Please design the coin-turned body that fastens a side door on a kitchen machine. Staff also pull the door open by it, with their fingertips.

Datum: the lock's axis and the door's outer face.

- Door: 1.2 mm sheet, hole 6.3
- Fixed rail below the door, flush with it: top edge 7 below the axis. The body must lap it outside and so stop the 0.7 kg door from swinging inward
- Behind the door, in this order: a wave washer squeezed to 0.8, a 2 mm cam, a 0.8 washer and an M4 locknut 5 high
- Cam hole: 6.2 round with flats 4.65 apart; it must turn with the body

It turns a quarter turn against the wave washer's friction, and the door's state must show from outside. Wet, salty hands use it daily. 1,000 a year.

Nearly everything here is round, so the lock is turned from brass C360 bar; the coin slot and the flats are milled afterwards. Brass cuts freely and does not rust under salty hands.

The head is 30 mm across. It reaches 15 mm below the axis and laps the rail by 8 mm. Its rear face is stepped: the outer 2 mm of the rim stands 1 mm off the door, and fingertips pull there. A 15 mm boss carries the 2 mm coin slot, whose direction shows the state.

The 6 mm stem has flats 4.5 mm apart that begin 2 mm behind the door's face. The cam seats on the shoulders where the flats end, so the nut clamps it there and the wave washer keeps its 0.8 mm however hard the nut is tightened. The flats are 1.9 mm long, 0.1 less than the cam, so the washer presses on the cam and not on the stem.

The model, in CadQuery:

```python
"""Lock. Turned with a coin. Its head laps the rail, and so stops the door; the fingers pull behind its rim."""

import cadquery as cq

SKIN = 1.2
HEAVY = 2
LOCK_D = 30
LOCK_HEAD = 3
LOCK_BOSS = (15, 1.2)
LOCK_SLOT = 2
LOCK_PULL = (26, 1)
LOCK_STEM = 6
LOCK_FLATS = 4.5
LOCK_L = 12
LOCK_RELIEF = 1.6
WAVE = 0.8


def turned(*profile):
    """Revolves a profile of (radius, height) about the Z axis."""
    return cq.Workplane("XZ").polyline(profile).close().revolve(360, (0, 0), (0, 1))


r, boss_r, top, cam_z = LOCK_D / 2, LOCK_BOSS[0] / 2, LOCK_HEAD + LOCK_BOSS[1], -SKIN - WAVE
thread_z = cam_z - HEAVY + 0.1

head = turned((0, top), (boss_r - 0.5, top), (boss_r, top - 0.5), (boss_r, LOCK_HEAD), (r - 0.5, LOCK_HEAD), (r, LOCK_HEAD - 0.5),
              (r, LOCK_PULL[1]), (LOCK_PULL[0] / 2, LOCK_PULL[1]), (LOCK_PULL[0] / 2, 0), (0, 0))
slot = cq.Workplane("XY", origin=(0, 0, LOCK_HEAD)).rect(2 * r, LOCK_SLOT).extrude(top - LOCK_HEAD)

# Stem with flats for the cam, and an M4 end
stem = turned((0, 0), (LOCK_STEM / 2, 0), (LOCK_STEM / 2, thread_z), (1.5, thread_z), (1.5, thread_z - LOCK_RELIEF), (2, thread_z - LOCK_RELIEF), (2, 0.5 - LOCK_L), (1.5, -LOCK_L), (0, -LOCK_L))
flat_x = (LOCK_FLATS / 2 + LOCK_STEM) / 2
flats = (
    cq.Workplane("XY", origin=(0, 0, thread_z))
    .pushPoints([(flat_x, 0), (-flat_x, 0)])
    .rect(LOCK_STEM - LOCK_FLATS / 2, 2 * LOCK_STEM)
    .extrude(cam_z - thread_z)
)

result = head.cut(slot).union(stem.cut(flats))
```
